A tyre stop keeps cars from rolling off the front of a lift. Its upright plate is 520 mm wide and 270 mm high. Design the foot that holds it down.

Put x = 0 at the upright's inner face, with the car on the negative side. The foot lies on a flat steel plate that ends at x = 2, but for two tongues, from y = ±100 to ±230, that run out to x = 20 and carry the 8 mm thick upright. That plate offers M12 through-holes at (-33, ±188), with room for nuts below, and tapped M10 holes at (-122, ±100). Two bolt heads on 24 mm washers stand on it at (-78, ±146) and must stay clear. The runway begins at x = -144. Two upright 8 mm gussets at y = ±120 brace the stop and need something to stand on as far back as you can reach.

Worst case: 10.7 kN pushing outward at the stop's top edge. We build 600 a year.

The push tries to tip the stop outward with 10.7 kN x 270 mm = 2.9 kN·m. It tips about the upright's outer face, at x = 8. On the two M12 bolts alone, 41 mm from that edge, each would pull about 35 kN. The answer is a long tail: shared with the M10 screws at 130 mm, the pull falls to about 10 kN on each of those.

That gives a T-shaped foot, laser-cut from 10 mm S355, then welded and powder-coated with the stop. The front strip is 520 x 60 mm, as wide as the upright. The tail is 260 mm wide and reaches back to x = -138, 6 mm short of the runway. Its inner corners pass the two bolt washers by 4 to 6 mm. At 260 mm it also carries both gussets, with room for a weld on each side.

Holes are 13.5 mm for M12 and 11 mm for M10.

The model, in CadQuery:

```python
"""Stop foot. x = 0 is the stop's inner face. The tail, which the gussets stiffen, is bolted down to the plate below."""

import cadquery as cq

END_OUT = 2570
END_W = 520
STOP_BOLT = (2535, 188)
STOP_X = END_OUT - 2
STOP_FOOT = (60, 10)
GUSSET_Y = 120
STOP_TAIL = 138
TAIL_BOLT = (2446, 100)
BOTH = (-1, 1)


def holes(body, d, points):
    return body.cut(cq.Workplane("XY").pushPoints(points).circle(d / 2).extrude(STOP_FOOT[1]))


foot = (
    cq.Workplane("XY")
    .box(STOP_FOOT[0], END_W, STOP_FOOT[1], centered=(False, True, False))
    .translate((-STOP_FOOT[0], 0, 0))
)
tail = (
    cq.Workplane("XY")
    .box(STOP_TAIL, 2 * GUSSET_Y + 20, STOP_FOOT[1], centered=(False, True, False))
    .translate((-STOP_TAIL, 0, 0))
)
foot = foot.union(tail)
foot = holes(foot, 13.5, [(STOP_BOLT[0] - STOP_X, s * STOP_BOLT[1]) for s in BOTH])
foot = holes(foot, 11, [(TAIL_BOLT[0] - STOP_X, s * TAIL_BOLT[1]) for s in BOTH])

result = foot
```
